A robot arm's two hinges end their swing against fixed screws. This part cushions the blow at three of those screws.

- It sits around a cylindrical screw head, 16 mm across and 10 mm high, and must stay on without glue.
- At the shoulder a bare 16 mm steel head strikes it. That head must pass freely until the two axes are 26 mm apart, and be caught before 19.5 mm.
- At the elbow a flat flank strikes it: free at 16 mm from the screw's axis, caught by 13 mm.
- Both strikers overlap the upper 8 mm of the head.
- The moving link passes 12 mm above the head's seat.
- Push at the motor's peak: 178 N m at 78 mm, about 2,300 N.
- Dry hall; replaceable by hand.
- 3,000 a year.

Two strikers set the outside. With 28 mm across, the shoulder's head touches at 14 + 8 = 22 mm and the elbow's flank at 14 mm, both inside their windows.

A plain ring is enough, so it is sawn from extruded urethane (TPU) tube and needs no mould. The bore is 15.6 mm: stretched over the 16 mm head, it holds itself and comes off by hand. Its 10 mm height matches the head and leaves 2 mm under the passing link.

That gives a 6.2 mm cushion. At the motor's peak push the pressure is about 2,300 / (16 × 8) = 18 MPa, which squeezes the ring hard, with the steel head behind it as the final stop. How many full-speed blows it survives is to be tested.

The part in CadQuery (millimetres):

```python
"""Stop ring."""

import cadquery as cq

STOP_HEAD = 16
STOP_RING = 28
STOP_HEIGHT = 10
STOP_RING_BORE = STOP_HEAD - 0.4  # stretched over the screw's head

result = (
    cq.Workplane("XY")
    .circle(STOP_RING / 2)
    .circle(STOP_RING_BORE / 2)
    .extrude(STOP_HEIGHT)
)
```
